Between a robot's hand and the suction frame for sheet metal sits one plate. It carries the frame and two vacuum ejectors. The datum is the face toward the robot, on the hand's axis.

- Robot side: a unit with a 140 mm foot to ISO 9409-1-100-6-M8. It has a 63 mm recess 6 mm deep, and an 8 mm pin 50 mm off the axis, 30° clockwise from lengthwise as seen from the robot. Six M8 screws on a 100 mm circle, two of them on the lengthwise line, enter from the frame's side. A 24 mm way on the axis stays open.
- Frame side: two rails, 45 mm wide and 90 mm high, with 10 mm T-slots for M8. They run lengthwise, 118 mm to either side of the axis.
- Ejectors: 28 x 96 mm, on the robot side, 132 mm from the axis lengthwise, each with two M5 screws 56 mm apart.
- Loads: up to 800 N m of tilt, 610 N m of twist. Low weight.
- 300 a year.

The rails and ejectors set the outline: 300 mm lengthwise and 280 mm across. It is milled from 6061-T6, 15 mm thick, and weighs about 3.4 kg.

Tilt bends the plate most between the mounting screws and the rail that pulls, since the foot can push but not pull. 800 N m over the 236 mm between rails is 3,400 N, on a lever of 75 mm from the nearest screws, which lie 43 mm off the middle. That gives 253 N m. If only the foot's width of 140 mm carries it, less two 9 mm holes, it falls on 4,575 mm³, or 55 MPa. 6061-T6 yields at 240 MPa, so the thickness serves stiffness and thread length.

The 63 mm spigot is milled in one piece with the plate, 5 mm high for the 6 mm recess, so the flat face seats first. It is 0.04 mm under size. A reamed 8 mm hole takes the pin and clocks the frame.

Each rail hangs on four M8 screws, 45 and 130 mm from the middle, which spreads the twist. The six mounting screws lie between the rails and are driven from below. The M5 threads go right through, and a 24 mm bore continues the open way.

The part in FreeCAD (millimetres):

```python
"""Adapter plate."""

import math
import FreeCAD as App
import Part
from FreeCAD import Vector

FIT = 0.04  # comes off the spigot, so that it slides into an H7 recess
CLEARANCE = {3: 3.4, 4: 4.5, 5: 5.5, 6: 6.6, 8: 9, 10: 11, 12: 13.5, 16: 17.5}


def polar(radius, angle):
    return radius * math.cos(math.radians(angle)), radius * math.sin(math.radians(angle))


def pair(x, y):
    return (-x, -y), (x, y)


def corners(x, y):
    return (x, y), (-x, y), (-x, -y), (x, -y)


def ring(count, circle):
    """A circle of screws."""
    return tuple(polar(circle / 2, 360 * k / count) for k in range(count))


def holes(at, d, depth, z=0):
    """Like holes in one face."""
    return [Part.makeCylinder(d / 2, depth, Vector(x, y, z - depth)) for x, y in at]


TOOL_SCREWS, TOOL_PILOT, TOOL_DOWEL = ring(6, 100), 63, (polar(50, 30),)
SPIGOT_HIGH = 5
FEED_BORE = 24
ADAPTER_SIZE, ADAPTER_THICK = (300, 280), 15
RAIL_Y = 118
EJECTOR_X = 132
EJECTOR_SCREWS = pair(0, 28)
ADAPTER_RAIL_HOLES = holes(corners(45, RAIL_Y) + corners(130, RAIL_Y), CLEARANCE[8], ADAPTER_THICK)
ADAPTER_TOOL_HOLES = holes(TOOL_SCREWS, CLEARANCE[8], ADAPTER_THICK)
ADAPTER_DOWEL = holes(tuple((x, -y) for x, y in TOOL_DOWEL), 8, ADAPTER_THICK)
ADAPTER_THREADS = holes(corners(EJECTOR_X, EJECTOR_SCREWS[1][1]), 5, ADAPTER_THICK)
ADAPTER_BORE = holes(((0, 0),), FEED_BORE, SPIGOT_HIGH + ADAPTER_THICK, z=SPIGOT_HIGH)

length, width = ADAPTER_SIZE
plate = Part.makeBox(length, width, ADAPTER_THICK, Vector(-length / 2, -width / 2, -ADAPTER_THICK))
spigot = Part.makeCylinder((TOOL_PILOT - FIT) / 2, SPIGOT_HIGH)
spigot = spigot.makeChamfer(0.5, [e for e in spigot.Edges if abs(e.CenterOfMass.z - SPIGOT_HIGH) < 1e-6])
part = plate.fuse(spigot).removeSplitter()
part = part.cut(ADAPTER_RAIL_HOLES + ADAPTER_TOOL_HOLES + ADAPTER_DOWEL + ADAPTER_THREADS + ADAPTER_BORE)

result = part
Part.show(result)
```
